- Protects a soldered circuit board inside a small connector adapter while an outer body is injected round it at high pressure.
- Measure y from the rear face of the first connector housing; the second housing's rear face is at y = 5.6. Both housings are 4 mm high about the middle plane, and the second is 34.6 wide.
- The board is 33.7 × 4.4 × 1 mm, from y = 1.2 to 5.6, its top 0.8 above the middle plane. On it lie 44 soldered tails, 0.3 thick and 0.55 wide, 22 from each housing at 1.27 pitch: 7 from x = -15.875 to -8.255 and 15 from x = -1.905 to 15.875. The first housing's leads leave it with their tops 0.21 above the middle plane, and step up to the board within the 1.2 mm gap.
- Two lugs of the first housing flank the board: x = 16.95 to 17.75 each side, y = 0 to 2.5, 1.6 high.
- The outer body has a 3 mm screw hole each side at x = 20.25, y = 4.3. It needs 0.9 mm of its own wall there, clear of any gate stub.
- In use: 40 °C air plus 12 K; UL 94 V-0.
- Needed: 200,000 a year.

The joints must not move, so this piece is moulded straight onto the board at low pressure, in V-0 polypropylene. It fills the whole gap between the housings and so covers every tail.

The block is 35.5 mm wide, flush with the outer faces of the lugs. At 3.4 mm high it puts 0.6 mm over the tails. It also stays 0.3 mm below the housings' top and bottom faces, which leaves a strip of each rear face for the mould steel to shut on.

The gate needs care. On the block's plain side, a stub 0.45 mm long would reach x = 18.2 and leave only 0.55 mm to the screw hole, whose edge is at 18.75. So one side steps in by 0.45 mm behind the lug, and the gate sits in that step. A stub trimmed level with the lug then leaves about 1 mm.

The part in FreeCAD (millimetres):

```python
"""Inner mould. Covers the board and its 44 joints, and seals the rear of both housings.

Here the rear face of the first housing, the plug, is at y = 2.4, and that of the second, the socket, at y = 8.
"""

import FreeCAD as App
import Part
from FreeCAD import Vector
from math import radians, tan

PITCH = 1.27
PINS = {f"S{n}": (n - 13.5) * PITCH for n in range(1, 8)} | {f"P{n}": (n - 2.5) * PITCH for n in range(1, 16)}
PLUG_REAR = 2.4
TONGUE_T, TONGUE_Z = 1.23, -1
LUG_W, LUG_L, LUG_H = 0.8, 2.5, 1.6
TONGUE_TOP = TONGUE_Z + TONGUE_T
SOCKET_REAR = 8
BLOCK_W = 34.6
BOARD_W, BOARD_T, BOARD_FRONT, BOARD_TOP = 33.7, 1, 3.6, 0.8
INNER_W = 35.5
INNER_H = 3.4
GATE_SINK = (INNER_W - BLOCK_W) / 2
BOARD_L, BOARD_Z = SOCKET_REAR - BOARD_FRONT, BOARD_TOP - BOARD_T
STRIP_T = 0.3
LEAD_W, TAIL_L = 0.55, 1.6
SEAT_PLAY = 0.02
JOG_ANGLE, JOG_R, JOG_GAP = 60, 0.3, 0.35
BLADE_TOP = TONGUE_TOP - SEAT_PLAY
JOG_DROP = BOARD_TOP + STRIP_T - BLADE_TOP


def box_behind(width, length, height, x, y):
    """A box that starts at y and is centred on x and on z = 0."""
    return Part.makeBox(width, length, height, Vector(x - width / 2, y, -height / 2))


def make_board():
    return Part.makeBox(BOARD_W, BOARD_L, BOARD_T, Vector(-BOARD_W / 2, BOARD_FRONT, BOARD_Z))


def make_lugs():
    # Lugs that centre the board; it floats between them lengthwise, which takes up its routed size
    return [
        box_behind(LUG_W, LUG_L, LUG_H, side * (INNER_W - LUG_W) / 2, PLUG_REAR)
        for side in (-1, 1)
    ]


def blade_leads():
    """The blades' leads: the tail, a joggle down from the board, and the start of the blade."""
    knee = BOARD_FRONT - JOG_GAP
    foot = knee - JOG_DROP / tan(radians(JOG_ANGLE))
    mitre = STRIP_T / 2 * tan(radians(JOG_ANGLE / 2))
    tail_end = BOARD_FRONT + TAIL_L

    knee_top, knee_bottom = (knee - mitre, BOARD_TOP + STRIP_T), (knee + mitre, BOARD_TOP)
    foot_top, foot_bottom = (foot - mitre, BLADE_TOP), (foot + mitre, BLADE_TOP - STRIP_T)

    def corner(shape, point):
        target = Vector(0, *point)
        return min(shape.Edges, key=lambda edge: edge.CenterOfMass.distanceToPoint(target))

    points = [
        (tail_end, BOARD_TOP + STRIP_T), knee_top, foot_top, (PLUG_REAR, BLADE_TOP),
        (PLUG_REAR, BLADE_TOP - STRIP_T), foot_bottom, knee_bottom, (tail_end, BOARD_TOP),
    ]
    outline = Part.makePolygon([Vector(-LEAD_W / 2, y, z) for y, z in points + points[:1]])
    lead = Part.Face(outline).extrude(Vector(LEAD_W, 0, 0))
    lead = lead.makeFillet(JOG_R + STRIP_T, [corner(lead, knee_top), corner(lead, foot_bottom)])
    lead = lead.makeFillet(JOG_R, [corner(lead, foot_top), corner(lead, knee_bottom)])
    return [lead.translated(Vector(x, 0, 0)) for x in PINS.values()]


def spring_tails():
    return [
        Part.makeBox(LEAD_W, TAIL_L, STRIP_T, Vector(x - LEAD_W / 2, SOCKET_REAR - TAIL_L, BOARD_TOP))
        for x in PINS.values()
    ]


def inner_blank():
    blank = box_behind(INNER_W, SOCKET_REAR - PLUG_REAR, INNER_H, 0, PLUG_REAR)
    # The gate is sunk in a step behind the lug, so that its vestige doesn't thin the body's wall at the screw hole
    gate = box_behind(2 * GATE_SINK, BOARD_L, INNER_H, INNER_W / 2, PLUG_REAR + LUG_L)
    return blank.cut(gate)


result = (
    inner_blank()
    .cut(make_lugs())
    .cut(make_board())
    .cut(blade_leads())
    .cut(spring_tails())
    .removeSplitter()
)
Part.show(result)
```
